When a robot joint loses power, a spring pushes a 3 mm pin into this wheel on the motor shaft, which may be turning at 3,000 rpm. The pin's axis is 16.8 mm from the shaft's; its tip, chamfered 0.3 mm, starts at z = 0, the underside of the rear plate, and travels 2 mm to z = −2. The wheel grips the outside of a sprung friction ring, 16 × 17.5 × 4 mm, lying from z = −5.5 to −1.5, which slips at up to 1 N m. A bearing's inner ring turns at z = 0 and the rotor's end is at z = −5.7. Windings fill the space beyond a radius of 14 mm up to z = −2.7, and the housing's wall is at 20 mm. Inside that wall the motor's three leads rise past the wheel, as near as 18 mm to the shaft's axis. Six joints an arm make 9,000 wheels a year. They run in a closed, dry space.

The pin needs time to fall. Six teeth, each 4 mm wide, leave 17.6 − 4 − 3 = 10.6 mm of free travel at the pin's radius, which passes in 2 ms at full speed. Twelve teeth would leave 1.8 mm, or a third of a millisecond.

Space along the shaft sets the section. The teeth are 1.5 mm thick, from z = −2 to −0.5: 0.7 mm over the windings, and met by the pin over 1.2 mm, all but the chamfer of its tip. They end at a radius of 17.5 mm, 0.5 mm short of the motor's leads. A 21 mm hub reaches down inside the windings to hold the friction ring, and a lip keeps that ring off the bearing.

At 1 N m the pin pushes with 60 N, and a tooth sees 60 × 2.3 / 4 = 34 MPa at its root, so impact and wear decide the material. The wheel is turned from 42CrMo4, its gaps are milled with 2.5 mm root fillets, and it is hardened to 48 HRC. The 17.5 mm bore is ground last, because the slip torque depends on it.

The part in FreeCAD (millimetres):

```python
"""Star wheel. The brake's pin drops between its teeth. It then slips on its friction ring until the joint stands, or when the arm is forced by hand."""

import math
import FreeCAD as App
import Part
from FreeCAD import Vector

LEAD_IN = 0.4
SHAFT_SHOULDER = 17
FRICTION_BORE = 16
FRICTION_D = 17.5
FRICTION_WIDTH = 4
STAR_T, STAR_TIP, STAR_ROOT, STAR_TOOTH, STAR_TEETH, STAR_FILLET = 1.5, 17.5, 14.5, 4, 6, 2.5
STAR_HUB, STAR_LIFT, STAR_ROOM, STAR_PLAY = 21, 3.7, 0.5, 0.1  # its teeth lie above the windings and under the rear plate


def corners(section):
    """The corners of a half section; (r, z, c) is one with a chamfer c."""
    points = []
    for before, (r, z, *c), after in zip(section[-1:] + section[:-1], section, section[1:] + section[:1]):
        for other in (before, after) if c else ():
            way = Vector(other[0] - r, 0, other[1] - z).normalize() * c[0]
            points.append(Vector(r, 0, z) + way)
        points += [] if c else [Vector(r, 0, z)]
    return points


def half_section(section):
    points = corners(section)
    return Part.Face(Part.makePolygon(points + points[:1]))


def star_wheel_section():
    """From the underside of its teeth. Its lip lies between the friction ring and the rear bearing's inner ring."""
    low, top, lip = STAR_PLAY - STAR_LIFT, STAR_T + STAR_ROOM - STAR_PLAY, FRICTION_WIDTH - STAR_LIFT + 4 * STAR_PLAY
    bore = (FRICTION_BORE + STAR_PLAY) / 2
    return [(FRICTION_D / 2, low, LEAD_IN), (STAR_HUB / 2, low), (STAR_HUB / 2, 0), (STAR_TIP, 0), (STAR_TIP, STAR_T), (SHAFT_SHOULDER / 2, STAR_T),
            (SHAFT_SHOULDER / 2, top), (bore, top), (bore, lip), (FRICTION_D / 2, lip)]


def tooth_gap():
    """The gap between two teeth, on the x axis, with its root corners rounded."""
    # one flank, for a tooth that points along x
    y = STAR_TOOTH / 2 + STAR_FILLET
    centre = Vector(math.sqrt((STAR_ROOT + STAR_FILLET) ** 2 - y ** 2), y, 0)
    outer = Vector(2 * STAR_TIP, STAR_TOOTH / 2, 0)
    flank = centre - Vector(0, STAR_FILLET, 0)
    root = centre * (STAR_ROOT / (STAR_ROOT + STAR_FILLET))
    middle = centre + (flank + root - centre * 2).normalize() * STAR_FILLET

    # turned to its tooth, and mirrored for the next tooth
    turn = App.Rotation(Vector(0, 0, 1), -180 / STAR_TEETH)
    a = [turn.multVec(p) for p in (outer, flank, middle, root)]
    b = [Vector(p.x, -p.y, 0) for p in a]
    wire = Part.Wire([
        Part.LineSegment(a[0], a[1]).toShape(),
        Part.Arc(a[1], a[2], a[3]).toShape(),
        Part.Arc(a[3], Vector(STAR_ROOT, 0, 0), b[3]).toShape(),
        Part.Arc(b[3], b[2], b[1]).toShape(),
        Part.LineSegment(b[1], b[0]).toShape(),
        Part.LineSegment(b[0], a[0]).toShape(),
    ])
    return Part.Face(wire).extrude(Vector(0, 0, STAR_T))


wheel = half_section(star_wheel_section()).revolve(Vector(0, 0, 0), Vector(0, 0, 1), 360)
gap = tooth_gap()
gaps = [gap.rotated(Vector(0, 0, 0), Vector(0, 0, 1), i * 360 / STAR_TEETH) for i in range(STAR_TEETH)]
wheel = wheel.cut(gaps).removeSplitter()

result = wheel
Part.show(result)
```
